A gas strut lifts a hinged acrylic guard, and needs an anchor on the guard's inner face behind the hinge. Take that face as y = 0 with y inward, x = 0 at the hinge's middle and z = 0 at the strut's ball. The ball's centre is at x = -5, y = 17, and its stud points toward -x: its shoulder is 9 mm from the centre, followed by 6 mm of M6 thread. Two M6 hinge screws pass through the pane at x = ±11, z = 18. The strut pushes with 200 N, at worst straight along z. On some guards an inductive sensor, 12 mm across, looks for metal from x = 13, z = 2, with its nose at y = 9.5; it needs a gap of 1 to 2 mm. There are four per machine, 240 a year.

The hinge's own screws can hold this part too, so it is a plate under their heads with an ear for the ball stud. No further holes go through the acrylic.

The plate is 40 mm wide and 8 mm thick, and reaches from z = -8 to 25. Its thickness leaves 1.5 mm to the sensor, and its lower right corner covers the sensor's whole face, so the lug is also the target.

The ear is 6 mm thick, as long as the stud's thread, with its face at x = -14 to put the ball at -5. It is 16 mm high where it leaves the plate. There 200 N at 9 mm gives 7 MPa of bending, and the ball's 12 mm offset from the ear's middle adds about 16 MPa of twisting shear.

Milled from 304 bar, drilled and tapped, it needs no weld beside the pane.

The part in build123d (millimetres):

```python
"""Right strut lug. Backs the pane behind a hinge; z = 0 at the ball stud."""

from build123d import *

UP, DOWN = Vector(0, 0, 1), Vector(0, 0, -1)
LEFT = Vector(-1, 0, 0)
REAR = Vector(0, 1, 0)
STANDING = (Align.CENTER, Align.CENTER, Align.MIN)
CUT = Mode.SUBTRACT
CLEAR = {3: 3.4, 4: 4.5, 5: 5.5, 6: 6.6, 8: 9, 10: 11, 12: 13.5, 16: 17.5, 20: 22}  # ISO 273
PANE_T = 10
HINGE_W = 40
ARM_SCREWS = [(-11, 1466), (11, 1466)]
STRUT_TOP = (-5, 27, 1448)
STUD_RISE = 9


def along(point, way, across=None):
    """The place at point whose z runs along way."""
    return Plane(origin=point, z_dir=way, x_dir=across).location


def block(x, y, z, mode=Mode.ADD):
    """A box between two values on each axis."""
    with Locations((sum(x) / 2, sum(y) / 2, sum(z) / 2)):
        Box(abs(x[1] - x[0]), abs(y[1] - y[0]), abs(z[1] - z[0]), mode=mode)


def boss(diameter, points, length, way=UP, mode=Mode.ADD):
    with Locations(*[along(point, way) for point in points]):
        Cylinder(diameter / 2, length, align=STANDING, mode=mode)


def drill(diameter, points, depth, way=DOWN):
    boss(diameter, points, depth, way, CUT)


def outline(points, plane=Plane.XY):
    """A polygon; a third number rounds that corner, or chamfers it if it is negative."""
    if sum(a[0] * b[1] - b[0] * a[1] for a, b in zip(points, [*points[1:], points[0]])) < 0:
        points = points[::-1]
    with BuildSketch(plane) as sketch:
        Polygon(*[point[:2] for point in points], align=None)
        for u, v, size in [point for point in points if any(point[2:])]:
            (fillet if size > 0 else chamfer)(sketch.vertices().sort_by_distance((u, v, 0))[0], abs(size))
    return sketch.sketch


ear, reach = STRUT_TOP[0] - STUD_RISE, STRUT_TOP[1] - PANE_T
with BuildPart() as lug:
    block((-HINGE_W / 2, HINGE_W / 2), (0, 8), (-8, 25))
    extrude(outline([(0, -8), (reach + 8, -8, 5), (reach + 8, 8, 5), (8, 8, 4.5), (8, 25), (0, 25)], Plane.YZ.offset(ear)), -HINGE_W / 2 - ear)
    drill(6, [(ear, reach, 0)], 8, LEFT)  # M6
    drill(CLEAR[6], [(x, 0, z - STRUT_TOP[2]) for x, z in ARM_SCREWS], 8, REAR)

result = lug.part
```
